A small diaphragm air pump hums, and this part stands between its motor and the plastic case that carries it. The motor is 31 mm in diameter and 42 mm long, behind a 33 mm pump head. Below it are ribs with seats 38 mm across, above it an arch 14 mm wide and 37.4 mm across, whose middle is 17 mm behind the head; two more ribs, 34.2 mm apart, leave the room lengthwise. At the rear of that room a thermal cut-out of 13.5 x 5.4 x 2.4 mm, bedded in heat-conducting glue, must be kept pressed flat on top of the motor's can, its length along the axis. It opens at 75 °C, so the can may get that hot. One goes into each of 20,000 pump units a year.

Only something soft all round the motor keeps its hum from the case, so this is a plain rubber sleeve, pressed and cured in a two-part mould. NBR stands the 75 °C.

It is 34 mm long, to sit between the end ribs. The bore tapers from 31 mm at the head to 30.2 mm at the rear: it starts easily over the motor and ends up gripping it. The outside tapers from 38.6 to 37.8 mm. In the middle that is about 0.4 mm a side more than the arch allows, so the clamped rubber holds the pump without play.

A groove along the bore takes the cut-out. Near the rear its floor is about 17.4 mm from the axis, while the cut-out's back lies at 15.5 + 2.4 = 17.9 mm. But the motor stretches the bore there by about 0.3 mm a side, which carries the floor out to about 17.7 mm. The rubber therefore presses on the cut-out by some 0.2 mm. For this the groove is 0.3 mm shallower over its last 10 mm, behind the arch. Without that step the stretched floor would lie at about 18.0 mm, and the rubber would miss the cut-out by some 0.1 mm, except over its front 3.5 mm, where the arch presses it down. About 1.6 mm of rubber is left behind the shallower part of the groove and 1.3 mm behind the rest, so nothing hard touches the case there either.

CAD program (CadQuery, mm):

```python
"""Pump sleeve. Rubber, to keep the pump's hum out of the shells; a groove in its bore holds the thermal cut-out.
Drawn on end: z = 0 is the end at the pump head, z runs to the rear, and -X is up on the motor."""

import cadquery as cq

DRAFT = 0.6                     # of the groove, in degrees
MOTOR_D = 31
SLEEVE_D = 38
SLEEVE_L = 34
CUTOUT_W = 5.4
CUTOUT_T = 2.4
CUTOUT_SQUEEZE = 0.2
REAR_L = 10                     # of the groove, behind the arch
REAR_RISE = 0.3                 # shallower there, as the motor stretches the bore and carries the floor outward

sleeve = (
    cq.Workplane("XZ")
    .polyline([
        (MOTOR_D / 2, 0),
        (SLEEVE_D / 2 + 0.3, 0),
        (SLEEVE_D / 2 - 0.1, SLEEVE_L),
        (MOTOR_D / 2 - 0.4, SLEEVE_L),
    ])
    .close()
    .revolve(360, (0, 0), (0, 1))
)

# the rear cut runs 1 mm out past the end
for length, rise in ((SLEEVE_L - REAR_L, 0), (SLEEVE_L + 1, REAR_RISE)):
    depth = MOTOR_D / 2 + CUTOUT_T + 0.3 - CUTOUT_SQUEEZE - rise
    groove = (
        cq.Workplane("XY")
        .center(-depth / 2, 0)
        .rect(depth, CUTOUT_W + 0.6 - CUTOUT_SQUEEZE)
        .extrude(length, taper=DRAFT)
    )
    sleeve = sleeve.cut(groove)

result = sleeve
```
